A robot's wrist swings in a fork. A reducer carries and locates it on one side; this part supports the other. Its datum is the fork's seat face on the swing axis, with depth counted toward the wrist.

The fork has a 56 mm bore there, in a 77 mm recess, and four M4 threads on a 66 mm circle. The wrist's side face lies at 12 mm and holds a 50 × 65 × 7 mm ball bearing, flush with it, whose outer ring is pressed in. Motor leads coil through the middle in a liner 45 mm across. The bearing sees up to 1 kN radially and turns through 235° at 220°/s. No axial load may build up between the two supports. We need 200 a year.

Because the reducer locates the wrist, the bearing's inner ring must slide. The journal is 49.99 mm for a 50 mm ring, and its shoulder stops 0.5 mm short of the ring. The journal's end also stays 0.5 mm short of the bearing's far face.

The 45 mm way for the leads leaves a wall of 2.5 mm. That is ample: 1 kN acting 4 mm from the shoulder bends the 50/45 tube at under 1 MPa. C45 gives the sliding ring a harder seat than aluminium would.

Journal, pilot and bore are turned in one chucking, so that they share an axis. The pilot is 0.04 mm under the fork's 56 mm bore. A flange 76 mm wide and 5 mm thick takes the four M4 screws, whose heads stay clear of the liner's mouth.

The part in FreeCAD (millimetres):

```python
"""Stub axle. Its flange stands on z = 0, the journal points to -z."""

import math
import FreeCAD as App
import Part
from FreeCAD import Vector

CLEAR = {3: 3.4, 4: 4.5, 5: 5.5, 6: 6.6, 8: 9, 10: 11, 12: 13.5, 16: 17.5}
FIT = 0.04  # off the pilot, which slides into the fork's bore
SLIP = 0.01  # under a bearing's free ring
FLOAT = 0.5  # between a support bearing's free ring and its shoulder: the reducer alone locates the wrist


def polar(r, angle):
    return r * math.cos(math.radians(angle)), r * math.sin(math.radians(angle))


def circle_of(count, d, first=0):
    return [polar(d / 2, first + 360 * k / count) for k in range(count)]


BEARING_J5 = (50, 65, 7)
J5_JOURNAL = (BEARING_J5[0] - SLIP) / 2
HUB_HALF = 32
J5_SEAT = 44
AXLE_FLANGE, AXLE_T, AXLE_PILOT, AXLE_BORE, AXLE_CIRCLE = 76, 5, 56, 45, 66
AXLE_BOLTS = circle_of(4, AXLE_CIRCLE, 45)
AXLE_HUB = J5_SEAT - HUB_HALF
AXLE_L = AXLE_HUB + BEARING_J5[2] - FLOAT
AXLE_OUTSIDE = [(BEARING_J5[0] / 2 - 0.5, -AXLE_L), (J5_JOURNAL, 0.5 - AXLE_L), (J5_JOURNAL, FLOAT - AXLE_HUB), (27, FLOAT - AXLE_HUB), (27, 3 - AXLE_HUB), (AXLE_PILOT / 2 - 0.5, 3 - AXLE_HUB),
                ((AXLE_PILOT - FIT) / 2, 3.5 - AXLE_HUB), ((AXLE_PILOT - FIT) / 2, 0), (AXLE_FLANGE / 2, 0), (AXLE_FLANGE / 2, AXLE_T)]


def turn(profile):
    """Revolves a profile of (radius, level)."""
    points = [Vector(r, 0, z) for r, z in profile]
    face = Part.Face(Part.makePolygon(points + points[:1]))
    return face.revolve(Vector(0, 0, 0), Vector(0, 0, 1), 360)


axle = turn([(AXLE_BORE / 2, AXLE_OUTSIDE[0][1]), *AXLE_OUTSIDE, (AXLE_BORE / 2 + 0.5, AXLE_T), (AXLE_BORE / 2, AXLE_T - 0.5)])
axle = axle.cut([Part.makeCylinder(CLEAR[4] / 2, AXLE_T + 2, Vector(x, y, -1)) for x, y in AXLE_BOLTS])

result = axle
Part.show(result)
```
